- Keeps dust out between a robot base and its connector plate. The plate is the front of a drawer, taken off now and then to change a battery.
- Datum: centre of the plate.
- Both faces are flat. The plate is 154 x 94 mm with 8 mm corners; the base's face is larger.
- The base has a window of 128 x 72 mm, with 8 mm corners, which the drawer needs in full.
- Six M4 screws pass through, at x = ±70 mm and y = -36, 0 and +36 mm.
- The plate is 4 mm aluminium, so it can't press hard between screws.
- Factory air with dust and traces of grease, at room temperature.
- 400 a year.

Two flat faces need only a flat gasket, cut from sheet. Soft closed-cell NBR sponge stands the traces of grease and springs back after the drawer has been opened.

It is 1 mm thick and is squeezed to 0.8 mm. That 20% takes up small errors in the faces, but the 4 mm plate has to press it between screws that stand up to 140 mm apart. Solid NBR would need 0.7 MPa or more, over 1 kN on each long side, and would bow the plate instead of sealing. A sponge that yields 25% at 0.035 MPa or less needs no more than 0.035 x 11 x 140 = 54 N there. That bows the plate by about 0.1 mm at most, so the sponge stays pressed all the way round.

The screws are tightened evenly, a quarter turn past first touch (0.7 / 4 = 0.18 mm), with a weak thread locker, since the sponge can't keep them tight.

The outline is that of the plate, 154 x 94 mm, and the inside is cut to the full 128 x 72 mm window, so the drawer doesn't drag on rubber. The rim is 13 mm wide at the sides and 11 mm at top and bottom. The six holes are 4.5 mm, which leaves 3.75 mm of rubber toward the window at the middle pair. The screws also hold the gasket in place, so it needs no glue.

The model, in CadQuery:

```python
"""Connector gasket."""

import cadquery as cq

GASKET = 1
CLEAR = {3: 3.4, 4: 4.5, 5: 5.5, 6: 6.6, 10: 11, 12: 13.5}


def corners(x, y, centre=(0, 0)):
    return [(centre[0] + i * x, centre[1] + j * y) for i, j in ((1, 1), (-1, 1), (-1, -1), (1, -1))]


PANEL_SIZE, PANEL_WINDOW = (154, 94, 8), (128, 72, 8)
PANEL_SCREWS = [*corners(70, 36), (70, 0), (-70, 0)]


def oblong(w, h, r, thick):
    return cq.Workplane("XY").rect(w, h).extrude(thick).edges("|Z").fillet(r)


thick = GASKET
screws = PANEL_SCREWS
d = CLEAR[4]
outline = oblong(*PANEL_SIZE, thick)
window = oblong(*PANEL_WINDOW, thick)

result = (
    outline.cut(window)
    .faces(">Z")
    .workplane(origin=(0, 0, thick))
    .pushPoints(screws)
    .hole(d)
)
```
